This part closes the underside of a micro servo, and we need 40,000 a year. Heights are from the servo's underside, and x runs from the output axis toward the motor. The case above ends at height 4, measures 23.2 x 12.4 mm outside (x from -6.2 to 17.0), and has a rebate 0.65 deep and 16 long inside each long wall, with outer faces 11.4 apart. A circuit board hangs with its underside at 2.1 and its solder legs, all between x = 4 and 12, reach down to 1.6. The motor's rear bush ends at 1.95, at x = 11.6, and needs backing against a push. Four 1 mm screws with heads 1.9 wide and 0.83 high come up from below at x = -4.55 and 15.35, y = ±4.55, and may not stand proud. A flat lead of three 1.2 mm cores leaves at the output end, just under the seam, and must resist a tug. Use is indoors.

At 40,000 a year this is a moulding, in ABS, with 1 mm walls and floor and 0.5 degrees of draft. Two lips 0.45 thick and 0.6 high fit the rebates with 0.05 mm of play and locate the cover sideways.

The screw heads sink into pockets 0.9 deep. A 1 mm floor would leave only 0.1 mm above them, so corner pads rise to 1.7. That puts 0.8 mm of plastic under each head's load and still leaves 0.4 mm below the board.

A cone on the floor ends at 1.95 and meets the motor's bush. Its tip is only 0.5 mm across, so it crushes if a motor is long and the cover still closes. In the end wall a notch 4 mm wide and 1 mm deep takes the lead. The cores are 1.2 mm thick, so closing the case squeezes them by 0.2 mm and takes the tug off the solder joints.

The model, in OpenSCAD:

```openscad
// Bottom cover.

$fn = 96;

eps = 0.01;
DRAFT = 0.5;
LEAN = tan(DRAFT);
CASE_L = 23;
CASE_W = 12.2;
CASE_R = 0.8;
WALL = 1;
AXIS_IN = CASE_W / 2;
CASE_MID = CASE_L / 2 - AXIS_IN;
LOW_SEAM = 4;
TOP_SEAM = 15.5;
SPREAD = (TOP_SEAM - LOW_SEAM) * LEAN;  // the case is widest at the lower seam
LIP = 0.45;
LIP_H = 0.6;
SCREW_IN = 1.55;
SCREW_D = 1;
SCREW_HEAD = 1.9;
SCREW_SEAT = 0.9;
POST_R = 1.5;
CORE_D = 1.2;  // one core of the flat lead
LEAD_SQUEEZE = 0.2;  // how much the case pinches it
LEAD_Z = LOW_SEAM - (CORE_D - LEAD_SQUEEZE) / 2;
STAGES = [[0.2, 9, 47], [0.25, 9, 39], [0.3, 9, 31], [0.4, 7, 23]];
PIN_X = STAGES[3][0] * (STAGES[3][1] + STAGES[3][2]) / 2;
MOTOR_X = PIN_X + STAGES[0][0] * (STAGES[0][1] + STAGES[0][2]) / 2;
MOTOR_L = 12;
MOTOR_TOP = 14.9;
PCB_T = 0.8;
PCB_Z = MOTOR_TOP - MOTOR_L - PCB_T;
PCB_ROOM = 0.4;
BUSH_TAIL = 0.15;
EDGE_R = 0.4;  // rounding around the underside
INNER_R = 0.2;  // smallest corner radius
pocket = SCREW_IN + SCREW_HEAD / 2 + 0.1;

module rounded_rectangle(length, width, r) {
    offset(r = r) square([length - 2 * r, width - 2 * r], center = true);
}

// children at the four points that lie this far in from the case's sides
module at_corners(inset) {
    for (x = [-1, 1], y = [-1, 1])
        translate([CASE_MID + x * (CASE_L / 2 - inset), y * (CASE_W / 2 - inset), 0])
            children();
}

module case_outline(inset = 0) {
    translate([CASE_MID, 0])
        rounded_rectangle(CASE_L - 2 * inset, CASE_W - 2 * inset, max(CASE_R - inset, INNER_R));
}

// The step along the inside of both long walls, by which the bottom cover sits in the middle case
module case_lip() {
    length = CASE_L - 2 * (SCREW_IN + POST_R + 0.5);
    translate([CASE_MID, 0])
        difference() {
            square([length, CASE_W + 2 * (SPREAD - WALL + LIP)], center = true);
            square([length + 2 * eps, CASE_W + 2 * (SPREAD - WALL)], center = true);
        }
}

// drafted block with a rounded lower edge
module body() {
    top_r = CASE_R + SPREAD;
    foot_r = top_r - LOW_SEAM * LEAN;
    arc_x = foot_r + EDGE_R * LEAN - EDGE_R / cos(DRAFT);
    steps = 24;
    arc = [for (i = [0 : steps])
        let (a = -90 + (90 - DRAFT) * i / steps)
        [arc_x + EDGE_R * cos(a), EDGE_R + EDGE_R * sin(a)]];
    hull()
        at_corners(CASE_R)
            rotate_extrude()
                polygon(concat([[0, 0]], arc, [[top_r, LOW_SEAM], [0, LOW_SEAM]]));
}

module cavity() {
    depth = LOW_SEAM - WALL;
    hull()
        at_corners(WALL - SPREAD + INNER_R)
            translate([0, 0, WALL])
                cylinder(r1 = INNER_R - depth * LEAN, r2 = INNER_R + eps * LEAN, h = depth + eps);
}

difference() {
    union() {
        difference() {
            body();
            cavity();
        }

        // corner pads over the screw heads; the board hangs clear of them
        translate([0, 0, SCREW_SEAT])
            linear_extrude(PCB_Z - PCB_ROOM - SCREW_SEAT)
                intersection() {
                    at_corners(0)
                        rounded_rectangle(2 * (pocket + WALL), 2 * (pocket + WALL), SCREW_HEAD / 2 + WALL);
                    case_outline(WALL / 2);
                }

        translate([0, 0, LOW_SEAM - eps])
            linear_extrude(LIP_H + eps)
                case_lip();

        // crush pip: it backs up the motor, and gives way to a long one
        translate([MOTOR_X, 0, 0])
            rotate_extrude()
                polygon([
                    [0, WALL - eps], [0.8, WALL - eps], [0.8, WALL],
                    [0.25, PCB_Z - BUSH_TAIL], [0, PCB_Z - BUSH_TAIL]
                ]);
    }

    // notch that grips the lead
    notch_l = 2 * WALL + 1;
    notch_w = 3 * CORE_D + 0.4;
    notch_h = 2 * (LOW_SEAM - LEAD_Z);
    translate([-AXIS_IN - notch_l / 2, -notch_w / 2, LOW_SEAM - notch_h])
        cube([notch_l, notch_w, notch_h + eps]);

    at_corners(SCREW_IN)
        translate([0, 0, -eps]) {
            cylinder(r = SCREW_D / 2 + 0.05, h = PCB_Z + eps);
            cylinder(r = SCREW_HEAD / 2 + 0.05, h = SCREW_SEAT + eps);  // the screw heads lie sunk
        }
}
```
